A receiving flask hangs from the condenser by a glass ball joint. A clamp like a clothes peg holds it, and you are designing the jaw that carries the flask.

The ball's centre is zero; the clamp comes in from one side.
- The flask's cup has a round underside of 20.5 mm radius about that centre, and a 26 mm neck below. The jaw slides in round the neck and bears on the cup 12 mm below centre.
- The opposite jaw pivots with yours on a 3 mm rivet, 44 mm from the centre and level with it. Its two lugs measure 21.6 mm over their outsides and go between yours.
- An upright M4 stud stands on your jaw's tail, 67 mm from the centre. A nut on it locks the clamp.
- A spring round the rivet spreads the tails.

A flask full of ethanol weighs 10 N. Solvent drips on everything here. Any sheet must be 1.21, 1.9, 3.04, 4.76 or 6.35 mm, from our store. Number per year: 3,000.

The jaw is a flat lever with a mouth at one end, a pivot in the middle and a tail for the fingers. That is a sheet part: laser cut, with two ears bent up.

At 12 mm below centre the cup's radius is √(20.5² - 12²) = 16.6 mm, so the mouth has that radius and runs out open, 33 mm wide. It slips past the 26 mm neck and seats round half of the cup.

The ears are 22.2 mm apart inside, which gives the other jaw's lugs 0.3 mm on each side. Their 3.2 mm holes lie 12 mm above the sheet and bring the rivet level with the ball's centre. The tail has a 4 mm hole for a pressed-in stud.

Bending is worst just ahead of the ears, where the sheet is 18.4 mm wide: 10 N x 37 mm = 370 N mm, or 33 MPa in 1.9 mm sheet. Stainless 304 carries that easily and needs no coating against solvent.

The nut can load the jaw far more than the flask does, as it pushes the tails apart 23 mm behind the rivet. To hold the flask it needs 10 N x 44/23 = 19 N. Turned hard with the fingers, at 0.1 N m, an M4 nut gives about 0.1 N m / (0.2 x 4 mm) = 125 N. That is 65 N at the mouth and 65 N x 37 mm = 2,400 N mm ahead of the ears, or about 220 MPa, and annealed 304 yields at about 210 MPa. So a hard-turned nut can bend this jaw as drawn, and the sheet must change to 3.04 mm. To keep the ears 22.2 mm apart inside, the lever must then narrow from 18.4 to 16.1 mm, which is 8.06 instead of 9.2 in the program's last line. The same nut gives 2,400 N mm / (16.1 x 3.04² / 6) mm³ = 97 MPa, less than half of the yield point. The rivet must be 2.3 mm longer for the thicker ears. The nut must still only be turned until it is snug, and the clamp's instructions must say so.

The model, in CadQuery:

```python
"""Lower fork: the jaw that carries the flask.

The sheet's underside is z = 0, so the ball's centre is at x = 0, y = 0, z = 13.9.
"""

from math import cos, radians, sin, sqrt
import cadquery as cq

SHEET = 1.9


def polar(r, angle):
    return r * cos(radians(angle)), r * sin(radians(angle))


CUP_R = 20.5
FORK_PIVOT = -44
FORK_STUD = -67
FORK_TAIL = -74
FORK_LOW = 12
EAR_W = 14


def fold(outside, height, t):
    """A flange bent up at radius t from a sheet on z = 0: its outer face lies at y = outside."""
    y = outside - 2 * t
    outer, inner = polar(2 * t, -45), polar(t, -45)
    return (
        cq.Workplane("YZ", origin=(FORK_PIVOT, 0, 0))
        .moveTo(y, 0)
        .threePointArc((y + outer[0], 2 * t + outer[1]), (outside, 2 * t))
        .lineTo(outside, height)
        .lineTo(outside - t, height)
        .lineTo(outside - t, 2 * t)
        .threePointArc((y + inner[0], 2 * t + inner[1]), (y, t))
        .close()
        .extrude(EAR_W / 2, both=True)
    )


def fork(half, pivot, seat):
    """A fork with two ears; pivot is the rivet's place along it and above its inner face."""
    x, z = pivot[0], pivot[1] + SHEET
    side = [(FORK_TAIL, half, 5), (-32, half, 4), (-17, 23, 12), (22, 23, 3)]
    points = [(px, py) for px, py, _ in side] + [(px, -py) for px, py, _ in reversed(side)]
    piece = cq.Workplane("XY").polyline(points).close().extrude(SHEET)
    for corner, _, radius in side:
        piece = piece.edges("|Z").filter(lambda e: abs(e.Center().x - corner) < 0.1).fillet(radius)
    piece = piece.cut(seat)

    ear = fold(half + 2 * SHEET, z + 5, SHEET).edges("|Y and >Z").fillet(5)
    piece = piece.union(ear).union(ear.mirror("XZ"))
    rivet = cq.Workplane("XZ", origin=(x, 0, z)).circle(3.2 / 2).extrude(15, both=True)
    return piece.cut(rivet)


r = sqrt(CUP_R**2 - FORK_LOW**2)
seat = (
    cq.Workplane("XY")
    .moveTo(0, r)
    .threePointArc((-r, 0), (0, -r))
    .lineTo(25, -r)
    .lineTo(25, r)
    .close()
    .extrude(SHEET)
)
stud = cq.Workplane("XY").center(FORK_STUD, 0).circle(4 / 2).extrude(SHEET)

result = fork(9.2, (FORK_PIVOT, FORK_LOW), seat).cut(stud)
```
